- Job: fixed half of a push-pull latch at each end of a drawer's front plate. It hooks the housing, and holds a sliding plunger in either of two positions.
- Datum: latch axis, front face of the plate y = 0, inward positive.
- Plate: 1.2 mm thick, hole 7.4 wide x 6.9 high. Fitted from the front by hand.
- Housing tab: y = 1.2 to 2.4 when shut, hole 9.4 wide x 7.3 high.
- Plunger: 4.2 mm square stem, 3.5 mm travel. Between y = 2.9 and 4.7 it is 3.2 high when pushed in and 1.4 high when pulled. At y = 7.9 to 9.15 it has a seat 2.5 wide in both positions, with a crest 3.6 wide passing between them.
- Pulled, the plunger's shoulder bears on this part at y = 9 with 50 N. Pushed in, the latch must hold 50 N on the drawer.
- Dry rooms, years in one position. 8,000 a year.

Two pairs of springs share one moulding, so that hooking the housing and holding the plunger do not disturb each other. Acetal suits repeated bending, and neither pair stays bent in either position.

Two legs, above and below, run from y = -5.5 to 5.6. Their barbs stand 4.2 mm off the axis and catch the tab by 0.55 each. They lead in at about 30 degrees and out at 45. With the plunger pushed in they have 0.1 mm to give, so they stay hooked. At the neck a leg is 1.0 x 2.4 mm; all 50 N on one leg gives 21 MPa in tension; the added bending is to be tested.

Two cheeks, left and right, snap behind the plate and end in pawls 2.6 mm apart that drop into the plunger's seats. The stem between the cheeks keeps them from closing, so a pull cannot draw the grommet out.

All four spring from a closed ring 3.5 mm long. The mould parts through the axis, and one slide cores the bore.

The part in CadQuery (millimetres):

```python
"""Latch grommet. Two cheeks snap into the front plate and end in pawls for the plunger; two legs between them hook behind the housing's tab."""

from math import radians, tan
import cadquery as cq

T_PLATE = 1.2
LATCH_HOLE, LATCH_FLOAT = (7.4, 6.9), 0.25
BARREL_R = 4.5
BARREL_Y = -9
COLLAR_R, COLLAR_T = 5.5, 1.5  # the collar is open over the legs
STEM = 4.2
STEM_PLAY = 0.2
LAND = 1.6
LEG_ROOT, LEG_ROOT_T, LEG_TIP, LEG_W, LEG_BARB = -5.5, 1.6, 5.6, 2.4, 4.2
CHEEK_BARB = 4.2
CHEEK_TIP = 9
PAWL_X = 1.3
PAWL_L = 1
PUSH_ANGLE = 60  # the detent is steeper on the way in, so that a push on the plungers shuts the drawer before they lock
PUSH_RUN = 1 / tan(radians(PUSH_ANGLE))
SIDES = (-1, 1)


def turned(profile):
    """A (radius, y) profile revolved about the y axis."""
    return cq.Workplane("XY").polyline(profile).close().revolve(360, (0, 0, 0), (0, 1, 0))


def both_sides(half):
    """A whole outline from its right half."""
    return half + [(-u, *rest) for u, *rest in reversed(half)]


def about_y(half):
    """A whole outline from its half as (y, distance from the axis)."""
    return half + [(y, -v) for y, v in reversed(half)]


def grommet_bore(start=BARREL_Y):
    """The plunger's way through the grommet: square in the barrel, then closing in under the legs' barbs."""
    gap, pad = (STEM + STEM_PLAY) / 2, LAND + STEM_PLAY / 2
    beside_legs = (
        cq.Workplane("XY")
        .pushPoints([(side * (gap + LEG_W / 2), (LEG_ROOT + LEG_TIP) / 2) for side in SIDES])
        .box(2 * gap, LEG_TIP - LEG_ROOT, 2 * BARREL_R)
    )
    return (
        cq.Workplane("YZ")
        .polyline(about_y([(start, gap + 0.1), (BARREL_Y, gap + 0.1), (2 * T_PLATE, gap), (2 * T_PLATE + 0.5, pad), (LEG_TIP, pad)]))
        .close()
        .extrude(gap, both=True)
        .cut(beside_legs)
    )


gap, (neck_x, neck_z) = (STEM + STEM_PLAY) / 2, [size / 2 - LATCH_FLOAT for size in LATCH_HOLE]
behind_plate, behind_tab, rise = T_PLATE + 0.25, 2 * T_PLATE, LEG_BARB - neck_z  # with room for the powder coat

grommet = turned([(0, BARREL_Y), (BARREL_R, BARREL_Y + 0.1), (BARREL_R, -COLLAR_T - 0.3), (COLLAR_R, -COLLAR_T + 0.3),
                  (COLLAR_R, 0), (CHEEK_BARB, 0), (CHEEK_BARB, behind_plate + 2), (neck_z, CHEEK_TIP), (0, CHEEK_TIP)])
grommet = grommet.cut(
    cq.Workplane("XY")
    .pushPoints([(side * (neck_x + 1), behind_plate / 2) for side in SIDES])
    .box(2, behind_plate, 2 * COLLAR_R)
)
grommet = grommet.cut(
    cq.Workplane("XY")
    .pushPoints([(0, CHEEK_TIP / 2, side * (neck_z + 1)) for side in SIDES])
    .box(2 * COLLAR_R, CHEEK_TIP, 2)
)
grommet = grommet.cut(
    cq.Workplane("XZ", origin=(0, LEG_ROOT, 0))
    .polyline(both_sides([(gap + 0.1, -COLLAR_R), (gap, 0), (gap + 0.1, COLLAR_R)]))
    .close()
    .extrude(LEG_ROOT - CHEEK_TIP)
)

for side in SIDES:  # pawls
    grommet = grommet.union(
        cq.Workplane("XY")
        .polyline([(side * PAWL_X, CHEEK_TIP), (side * PAWL_X, CHEEK_TIP - PAWL_L),
                   (side * (PAWL_X + 1), CHEEK_TIP - PAWL_L - PUSH_RUN), (side * (PAWL_X + 1), CHEEK_TIP)])
        .close()
        .extrude(LAND, both=True)
    )

# legs: the barbs lead in at 30 degrees and out at 45
legs = (
    cq.Workplane("YZ")
    .polyline(about_y([(LEG_ROOT, gap + LEG_ROOT_T), (0, neck_z), (behind_tab, neck_z), (behind_tab + rise, LEG_BARB),
                       (LEG_TIP - 2, LEG_BARB), (LEG_TIP, neck_z - 0.15)]))
    .close()
    .extrude(LEG_W / 2, both=True)
)

result = grommet.union(legs).cut(grommet_bore(BARREL_Y - 1))
```
